- Soft gripping skin for the tip of a robot's thumb.
- Datum: the tip's joint axis; x toward the end, y toward the gripping side, z across.
- Plastic core to be covered: 13.3 mm wide at x = 4, with y from −9.05 to 4.45; 11.3 mm wide at x = 19, with y from −5.65 to 5.05; domed, and ending at x = 24.6.
- Behind it, the next cover ends in a radius of 3.7 mm about the joint, and the tip turns 23° beside it.
- Load: 15 N on the gripping side at about x = 16.5, also as a pinch with the very end.
- Objects are smooth cups and tool handles, indoors and dry.
- Needed: 1,000 a year, fitted by hand.

A pinch can load the side or the very end of the thumb, so I cover the whole core with a cap instead of a patch on one face. The cap has no edge near the gripping zone where it could start to peel.

It is NBR, compression moulded round a mandrel of the core's shape. The wall is 0.9 mm thick, and the outside ends 25.5 mm from the joint. A fitter pushes it on from the front and bonds it.

The open edge follows the end of the core. Beside the joint it is hollowed to R4, which keeps 0.3 mm from the neighbour's R3.7 as the tip turns.

CAD program (CadQuery, mm):

```python
"""Thumb tip pad."""

import math
import cadquery as cq

DRAFT = 1.0
PAD_SINK, PAD_PROUD = 0.75, 0.15
TIP_LINK = 25.5
TIP_ROWS = [(x, y0, y1, -w, w, n) for x, y0, y1, w, n in (
    (-3, -11.2, 5, 7.5, 3), (4, -9.8, 5.2, 7.4, 2.8), (12, -8.2, 5.8, 7, 2.6), (19, -6.4, 5.8, 6.4, 2.5))]


def xy(point):
    return point.real, point.imag


def belt(wheels):
    """The outline of a belt laid anticlockwise round circles (x, y, r); a negative r is a hollow, 0 a corner."""
    runs = []
    for (x0, y0, r0), (x1, y1, r1) in zip(wheels, [*wheels[1:], wheels[0]]):
        a, b = complex(x0, y0), complex(x1, y1)
        slope = (r0 - r1) / abs(b - a)
        out = (b - a) / abs(b - a) * complex(slope, -math.sqrt(1 - slope ** 2))
        runs.append((a + r0 * out, b + r1 * out))
    outline = cq.Workplane("XY").moveTo(*xy(runs[0][0]))
    for (_, end), (onward, _) in zip(runs, [*runs[1:], runs[0]]):
        outline = outline.lineTo(*xy(end))
        if abs(onward - end) > 1e-6:
            outline = outline.tangentArcPoint(xy(onward), relative=False)
    return outline.close()


def totals(steps):
    """The distance run at the start and after each step."""
    run = [0]
    for step in steps:
        run.append(run[-1] + step)
    return run


def step_at(run, s):
    """The index of the step in which the distance s falls."""
    return min(sum(r <= s for r in run), len(run) - 1) - 1


def between(rows, stations):
    """Evenly spaced rows on curves through the given ones, which never overshoot."""
    steps = [math.dist(a[:5], b[:5]) for a, b in zip(rows, rows[1:])]
    rates = [[(v - u) / h for u, v in zip(a, b)] for a, b, h in zip(rows, rows[1:], steps)]
    slopes = [rates[0], *([2 * p * q / (p + q) if p * q > 0 else 0 for p, q in zip(a, b)] for a, b in zip(rates, rates[1:])), rates[-1]]
    run, out = totals(steps), []
    for s in (run[-1] * i / (stations - 1) for i in range(stations)):
        k = step_at(run, s)
        t, h = (s - run[k]) / steps[k], steps[k]
        out.append([(1 + 2 * t) * (1 - t) ** 2 * a + t * (1 - t) ** 2 * h * p + t * t * (3 - 2 * t) * b + t * t * (t - 1) * h * q
                    for a, b, p, q in zip(rows[k], rows[k + 1], slopes[k], slopes[k + 1])])
    return out


def arch(half, high, n, shares):
    """Points (y, z) at shares of the way over half a superellipse."""
    fine = [(math.cos(k * math.pi / 400), math.sin(k * math.pi / 400) ** (2 / n) if 0 < k < 400 else 0) for k in range(401)]
    fine = [complex(half * math.copysign(abs(c) ** (2 / n), c), high * rise) for c, rise in fine]
    run = totals(abs(b - a) for a, b in zip(fine, fine[1:]))
    spots = [(step_at(run, share * run[-1]), share * run[-1]) for share in shares]
    return [xy(fine[i] + (fine[i + 1] - fine[i]) * (s - run[i]) / (run[i + 1] - run[i])) for i, s in spots]


def ring(points):
    spline = cq.Edge.makeSpline([cq.Vector(*p) for p in points], periodic=True, parameters=list(range(len(points) + 1)))
    return cq.Wire.assembleEdges([spline])


def limb(rows, under, tip):
    """A smooth solid through rows, lying under their surface by so much, and domed as far as x = tip."""
    rows = [(x, y0 + under, y1 - under, z0 + under, z1 - under, n) for x, y0, y1, z0, z1, n in rows]
    x, y0, y1, z0, z1, n = rows[-1]
    y, z = (y0 + y1) / 2, (z0 + z1) / 2
    for f in (0.93, 0.8, 0.6, 0.38, 0.14):
        rows.append((x + (tip - under - x) * (1 - f ** 2.3) ** (1 / 2.3), y + (y0 - y) * f, y + (y1 - y) * f, z + (z0 - z) * f, z + (z1 - z) * f, n))
    sections = []
    for x, y0, y1, z0, z1, n in between(rows, 26):
        upper = arch((y1 - y0) / 2, (z1 - z0) / 2, n, [(k + 0.5) / 12 for k in range(12)])
        points = [(x, (y0 + y1) / 2 + side * y, (z0 + z1) / 2 + side * z) for side in (1, -1) for y, z in upper]
        sections.append(ring(points[15:] + points[:15]))
    return cq.Workplane(obj=cq.Solid.makeLoft(sections))


def prism(outline, reach=14, draft=DRAFT):
    """An outline drawn out to both sides of a mould's parting, narrowing by the draft."""
    return outline.extrude(reach, taper=draft).mirror("XY", union=True)


def thumb_tip_body(under=0.0):
    return limb(TIP_ROWS, under, TIP_LINK - PAD_PROUD)


def thumb_tip_zone():
    return prism(belt([(-1.6, -14, 0), (30, -14, 0), (30, 9, 0), (2.8, 9, 0), (2.5, 3.3, 0), (0, 0, -4), (1, -4.1, 0), (-0.7, -8, 0)]))


result = (
    thumb_tip_body(-PAD_PROUD)
    .intersect(thumb_tip_zone())
    .cut(thumb_tip_body(PAD_SINK))
)
```
